The strap loops through an identity card and hangs it under a badge reel. Datum: centre of its eyelet, with the strap hanging down.

- Card: 0.76 mm thick, slot 13 x 3 mm. The wearer opens and shuts the loop by hand, and the loose end must pass the slot with its fastener half on.
- Eyelet: bought, needs a 4.4 mm hole; rim 6.5 mm across.
- Press stud: bought, in two halves up to 8.2 mm across, for sheet of 0.5 to 0.8 mm. The socket half needs a 4 mm hole, the stud half a 3 mm hole. When shut it holds the two layers 1.5 mm apart, face to face. Stud half without the sheet: 2.3 mm thick.
- Load: 20 N at worst.
- Reach: up to 42 mm below the datum.
- Bends at every card change; should not hide the card's print.
- 500,000 a year.

Clear flexible PVC meets both the bending and the view of the card, and a steel-rule die cuts outline and three holes in one stroke.

The slot sets the section. At 12 mm wide the strap has 1 mm to spare in 13 mm. At 0.6 mm thick, sheet and stud half stack to 2.9 mm, just under the slot's 3 mm.

The blank is about 63 mm long and folds once, at 2 mm radius, so the loop hangs 31.2 mm below the eyelet. The stud sits 15.2 mm down, which leaves the loop below it for the card. The flap runs on past the stud and ends 6 mm short of the eyelet's centre, which gives fingers an end to peel.

The strap is weakest at the eyelet's hole: 20 / ((12 − 4.4) × 0.6) = 4.4 MPa in tension beside it, and 20 / (2 × 2.1 × 0.6) = 7.9 MPa in shear through the 2.1 mm of sheet above it. The pull of the shut stud still has to be tested. Corners are rounded to 0.6 mm.

The part in OpenSCAD (millimetres):

```openscad
// Strap. The origin is the eyelet's centre at mid-thickness; down is -Y, and the flap lies behind, toward -Z.

$fn = 96;
eps = 0.01;

SNAP_SHEET = 0.3;
SOCKET_H = 1.2;
EYELET_PUNCH = 4.4;
SNAP_PUNCH = 4;
POST_PUNCH = 3;
STRAP_W = 12;
STRAP_L = 35.5;
STRAP_TOP = 4.3;
STRAP_CORNER = 0.6;
SNAP_AT = 15.2;
FLAP_END = 6;
// the radii are at mid-thickness
STRAP_T = 0.6;
FOLD_R = 2;
SWAY_R = 4;
LOOP_SLANT = 15;
SHUT = STRAP_T + SOCKET_H + SNAP_SHEET;  // from the front layer to the flap, middle to middle
FOLD_AT = STRAP_L - STRAP_TOP - FOLD_R - STRAP_T / 2;
LOOP_SIDE = (2 * FOLD_R - SHUT - (FOLD_R + SWAY_R) * (1 - cos(LOOP_SLANT))) / sin(LOOP_SLANT);
LOOP_L = (FOLD_R + SWAY_R) * sin(LOOP_SLANT) + LOOP_SIDE * cos(LOOP_SLANT);

function arc(centre, r, from, to) =
    let (steps = ceil($fn * abs(to - from) / 360))
    [for (i = [0:steps])
        let (a = from + (to - from) * i / steps)
        centre + r * [cos(a), sin(a)]];

function reversed(points) = [for (i = [len(points) - 1:-1:0]) points[i]];

// The strap's course in Y and Z, d outward from mid-thickness
function line(d) = concat(
    [[STRAP_TOP, d]],
    arc([-FOLD_AT, -FOLD_R], FOLD_R + d, 90, 270 + LOOP_SLANT),
    arc([LOOP_L - FOLD_AT, -SHUT - SWAY_R], SWAY_R - d, 90 + LOOP_SLANT, 90),
    [[-FLAP_END, -SHUT - d]]
);

module band() {
    rotate([90, 0, 90])
        linear_extrude(STRAP_W, center = true)
            polygon(concat(line(STRAP_T / 2), reversed(line(-STRAP_T / 2))));
}

// Rounds both corners of an end that faces +Y
module end_corners(y, z) {
    for (side = [0, 1])
        mirror([side, 0, 0])
            translate([STRAP_W / 2 - STRAP_CORNER, y - STRAP_CORNER, z])
                linear_extrude(2 * STRAP_T, center = true)
                    difference() {
                        square(STRAP_CORNER + eps);
                        circle(STRAP_CORNER);
                    }
}

module strap() {
    difference() {
        band();
        end_corners(STRAP_TOP, 0);
        end_corners(-FLAP_END, -SHUT);
        for (punch = [[EYELET_PUNCH, 0, 0], [SNAP_PUNCH, -SNAP_AT, 0], [POST_PUNCH, -SNAP_AT, -SHUT]])
            translate([0, punch[1], punch[2]])
                cylinder(d = punch[0], h = 2 * STRAP_T, center = true);
    }
}

strap();
```
